A chain hoist hangs in a welded cage on top of an overhead manipulator. One bar of that cage is a square tube with two open ends, which would collect dust and moisture.

What the closing piece has to suit:
- Tube 35 x 35 mm outside, 3 mm wall, outer corners of 5 mm radius.
- It is fitted before the cage is powder-coated, and is never removed.
- It carries no load.
- Nobody should be able to catch a sleeve or finger on it.
- Two per machine, 80 a year.

This is a lid that stays on for good, so I weld it. A plastic plug would have to wait until after the coating oven, and could fall out over people's heads.

The cap is a flat laser-cut square of 33 x 33 mm in 3 mm S235, the same thickness as the tube wall, so both edges take the weld heat alike. It is 1 mm smaller than the tube on every side. That step gives the weld bead a corner to lie in and keeps it from standing proud of the tube. The tube's opening is 29 mm, so the cap still rests on 2 mm of wall all round and can't drop in.

Its corners have a 4 mm radius, which keeps the same 1 mm step round the tube's 5 mm corners.

The part in CadQuery (millimetres):

```python
"""Cage cap."""

import cadquery as cq

CAP = 3
CAGE_TUBE = (35, 35, 3, 5)


def flat(length, width, thickness, corner):
    """A rectangular plate on z = 0."""
    return (
        cq.Workplane("XY")
        .rect(length, width)
        .extrude(thickness)
        .edges("|Z")
        .fillet(corner)
    )


section = CAGE_TUBE

result = flat(section[0] - 2, section[1] - 2, CAP, section[3] - 1)
```
